A vertical rail runs through a fixed ball carriage. At the lower end of its travel a rubber buffer, clamped to the rail, lands on this part. The part also holds the foot of a sheet cover.

Datum: the carriage's mounting face (x, positive toward the rail), the rail's middle (y) and the top of the carriage's holder (z).
- Holder: top face from x = −12.5 to 0, 52 mm wide, with M3 threads at x = −3.5, y = −17 and 4
- Carriage: x = 0 to 22, its top 0.5 mm lower than the holder's
- Rail: 20 mm wide, from x = 10.5, where its two edges are bevelled 2 mm at 45°
- Buffer: 14 mm across, landing at x = 2, y = −8
- Landing force: 240 N, estimated, up to 20 times a minute
- Cover: inner face at x = −13.5, held by an M4 screw along x at y = −8.5, z = 4

The buffer needs a flat landing that passes its force to the holder and not to the carriage. A 5 mm plate of 6061-T6 lies on the holder and clears the carriage by 0.5 mm. The buffer's middle is only 2 mm past the holder's edge, so the plate hardly bends.

A notch lets the rail through with 1 mm at each side and 0.5 mm at its face. Two arms continue beside it to x = 22.

The M3 screw heads are sunk 3.2 mm, below the landing face. The nearer counterbore clears the buffer by 0.3 mm.

The cover's M4 thread sits 4 mm up, too near the top of a 5 mm plate. A bar 6 mm wide raises that edge to 8 mm and closes the metal round the thread, which is 6 mm deep. Past the bar only the end of its 7.4 mm drilling breaks out of the top, and this groove ends 0.7 mm short of the buffer. With a thread 9 mm deep and a drilling of 10.4 mm, the sharp-edged groove would run 2.3 mm under the buffer and cut it. The cover's designer is asked for an M4 × 6 screw: through the 1 mm sheet it reaches 5 mm into the thread, where an M4 × 8 would reach 7 mm and jam before it held the sheet. Top, underside and threaded edge are milled in three set-ups.

The model, in build123d:

```python
"""Stop plate. The stopper's buffer lands on it, and the tall cover is screwed to its bar."""

import math
from collections import namedtuple
from build123d import *

RAIL_X = 39
RAIL_Y = -63
SHEET = 1
HOOD_X = 14
HOOD_SCREW_Y, HOOD_SCREW_Z = -71.5, 212
HOLDER_Z = (-42, 35)
STOP_T = 5
STOP_BAR = 8
RAIL_W = 20
CAR_X = 28.5
CAR_Z = 173
CAR_H = 22
PITCH = {2: 0.4, 2.5: 0.45, 3: 0.5, 4: 0.7, 5: 0.8, 6: 1, 7: 1, 12: 1.5, 16: 1.5}
CLEAR = {2.5: 2.9, 3: 3.4, 4: 4.5, 5: 5.5, 6: 6.6}
CAP = {2.5: (4.5, 2), 3: (5.5, 2.5), 4: (7, 3), 5: (8.5, 4)}      # ISO 4762: head, key
X, Y, Z = Vector(1, 0, 0), Vector(0, 1, 0), Vector(0, 0, 1)
CUT = Mode.SUBTRACT
HOLDER = Location((CAR_X, RAIL_Y, CAR_Z))
STOP = HOLDER * Pos(0, 0, HOLDER_Z[1])


def facing(at, way, x=None):
    """A place whose z points along way."""
    return Plane(Vector(at), x_dir=x, z_dir=way).location


def mirrored(half):
    """A closed outline from its half above the first axis."""
    return [*half, *((u, -v, *radius) for u, v, *radius in reversed(half))]


def block(xs, ys, zs, mode=Mode.ADD):
    with Locations([(sum(xs) / 2, sum(ys) / 2, sum(zs) / 2)]):
        Box(*(abs(b - a) for a, b in (xs, ys, zs)), mode=mode)


def across(axis, at):
    """The sketch plane square to an axis: (y, z) on x, (x, z) on y, (x, y) on z."""
    return {"x": Plane.YZ.offset(at), "y": Plane.XZ.offset(-at), "z": Plane.XY.offset(at)}[axis]


def prism(axis, span, corners, mode=Mode.ADD):
    """Sketches corners (u, v) or (u, v, radius) and extrudes them over span."""
    with BuildSketch(across(axis, span[0])) as sketch:
        Polygon(*[c[:2] for c in corners], align=None)
        for u, v, r in (c for c in corners if len(c) == 3):
            fillet(sketch.vertices().sort_by_distance((u, v, 0))[0], r)
    extrude(sketch.sketch, span[1] - span[0], dir={"x": X, "y": Y, "z": Z}[axis], mode=mode)


def turned(profile, mode=Mode.ADD, start=0, sweep=360):
    """Revolves (radius, z) points about z."""
    with BuildSketch(Plane.XZ.rotated((0, 0, start))) as sketch:
        Polygon(*profile, align=None)
    revolve(sketch.sketch, Axis.Z, sweep, mode=mode)


Bore = namedtuple("Bore", "kind d at way depth through sink")


def plain(d, at, way, depth, through=True, sink=None):
    return Bore("drill", d, Vector(at), way, depth, through, sink)


def tapped(d, at, way, depth, through=False):
    return Bore("tap", d, Vector(at), way, depth, through, None)


def counterbored(m, at, way, depth, deep=None):
    return plain(CLEAR[m], at, way, depth, sink=(CAP[m][0] + 1, deep or m + 0.3))


def pilot(hole):
    """Diameter and depth of the drill that goes before a tap or a reamer."""
    if hole.kind == "tap":
        return round(hole.d - PITCH[hole.d], 2), hole.depth + (0 if hole.through else 2 * PITCH[hole.d])
    if hole.kind == "ream":
        return round(hole.d - 0.2, 1) if hole.d < 13 else math.floor(4 * hole.d - 0.8) / 4, hole.depth + (0 if hole.through else 1)
    return hole.d, hole.depth


def drill(holes):
    """Cuts a table of holes."""
    cutters = []
    for hole in holes:
        d, depth = pilot(hole)
        side = [(hole.d / 2, 0)]
        if hole.sink:
            r, deep = hole.sink[0] / 2, hole.sink[1]
            side = [(r, 0), (r, deep), (hole.d / 2, deep)] if deep else [(r, 0), (hole.d / 2, r - hole.d / 2)]
        side.append((hole.d / 2, hole.depth))
        if depth > hole.depth:
            side += [(d / 2, hole.depth), (d / 2, depth)]
        with BuildPart() as cutter:
            turned([(0, 0), *side, (0, depth + (0 if hole.through else 0.3 * d))])
        cutters.append(facing(hole.at, hole.way) * cutter.part)
    for way in dict.fromkeys(tuple(hole.way) for hole in holes):
        add([c for c, hole in zip(cutters, holes) if tuple(hole.way) == way], mode=CUT)


STOP_SCREWS = [(-3.5, -17), (-3.5, 4)]
STOP_FACE = HOOD_X + SHEET - CAR_X
STOP_SCREW_HOLES = [counterbored(3, (*at, STOP_T), -Z, STOP_T, 3.2) for at in STOP_SCREWS]
STOP_HOLES = [*STOP_SCREW_HOLES, tapped(4, (STOP_FACE, HOOD_SCREW_Y - RAIL_Y, HOOD_SCREW_Z - STOP.position.Z), X, 6)]     # no deeper than the bar: its groove would cut the buffer

gap, half = RAIL_X - CAR_X - 0.5, RAIL_W / 2 + 1
with BuildPart() as p:
    prism("z", (0, STOP_T), mirrored([(STOP_FACE, 23, 1), (CAR_H, 23, 2), (CAR_H, half), (gap, half, 3)]))
    block((STOP_FACE, STOP_FACE + 6), (-17, 12), (STOP_T, STOP_BAR))
    drill(STOP_HOLES)

result = p.part
```
